A pipetting robot presses its head into 96 tips at a time to take them out of a rack. The rack sits on a small table of two aluminium plates held apart by four of these posts.

- Lower plate: 5 mm thick, with a 4.00 mm through hole and a 0.3 mm lead-in at its top face. Nothing may stand out below it.
- Upper plate: 4 mm thick at the post, with the same hole and its lead-in below. The plates' facing surfaces are 39 mm apart.
- The four posts also locate the rack, which is lifted on and off by hand. Its walls start 0.2 mm above the upper plate, and their inner faces pass 2.2 mm from the post's axis on two sides. Its shelf lies 8.2 mm above the plate.
- Load: 800 N on the table, shared by four posts.
- Indoor laboratory, occasional splashes.
- 640 a year.

Each post carries 800 / 4 = 200 N in compression. I use 5 mm bright bar in 303 stainless, which turns easily and needs only passivating. The bar's own surface stays as the body, 39 mm long, so only the two ends are turned.

Both ends are 3.98 mm spigots, which leaves 0.02 mm in the holes for retaining compound. The shoulders set the distance between the plates. Outside the lead-ins they bear on a ring from 4.6 to 5 mm, 3 mm² in area: 200 / 3 = 66 MPa, which aluminium stands.

The lower spigot is 4.5 mm long and ends 0.5 mm inside its plate. The upper one is 7 mm long, so it passes through 4 mm of plate and stands 3 mm proud as a peg for the rack. At 1.99 mm radius it leaves 0.21 mm to each wall. Both ends are tapered to find their holes, and the rack finds the pegs the same way.

CAD program (build123d, mm):

```python
"""Stand post."""

import math
from build123d import *

STAND_BASE_T, STAND_H, STAND_TOP_T, STAND_POST, STAND_SPIGOT, STAND_PEG = 5, 39, 4, 5, 4, 3
BOND = 0.02
HERE = [Location()]


def rounded_face(points):
    """The face within corners (x, y) or (x, y, radius)."""
    spots, ends, edges = [Vector(*p[:2]) for p in points], [], []
    for k, p in enumerate(points):
        a, b = (spots[k - 1] - spots[k]).normalized(), (spots[(k + 1) % len(spots)] - spots[k]).normalized()
        r, half = p[2] if len(p) > 2 else 0, math.radians(a.get_angle(b)) / 2
        ends.append((spots[k] + a * (r / math.tan(half)), spots[k] + b * (r / math.tan(half))))
        if r:
            edges.append(Edge.make_three_point_arc(ends[-1][0], spots[k] + (a + b).normalized() * (r / math.sin(half) - r), ends[-1][1]))
    edges += [Edge.make_line(ends[k - 1][1], ends[k][0]) for k in range(len(ends)) if (ends[k - 1][1] - ends[k][0]).length > 1e-6]
    return Face(Wire.combine(edges)[0])


def revolved(profile):
    """The solid of an outline (radius, z) turned about the z axis."""
    return Solid.revolve(Plane.XZ * rounded_face(profile), 360, Axis.Z)


def turned(profile, places=HERE, mode=Mode.ADD):
    with Locations(*places):
        add(revolved(profile), mode=mode)


def stand_post_profile():
    """Both spigots are bonded in up to their shoulders; the upper one stands out and locates the rack."""
    r, low, high = (STAND_SPIGOT - BOND) / 2, 0.5 - STAND_BASE_T, STAND_H + STAND_TOP_T + STAND_PEG
    return [(0, low), (r - 0.4, low), (r, low + 0.8), (r, 0), (STAND_POST / 2, 0), (STAND_POST / 2, STAND_H), (r, STAND_H), (r, high - 0.8), (r - 0.4, high), (0, high)]


with BuildPart() as post:
    turned(stand_post_profile())

result = post.part
```
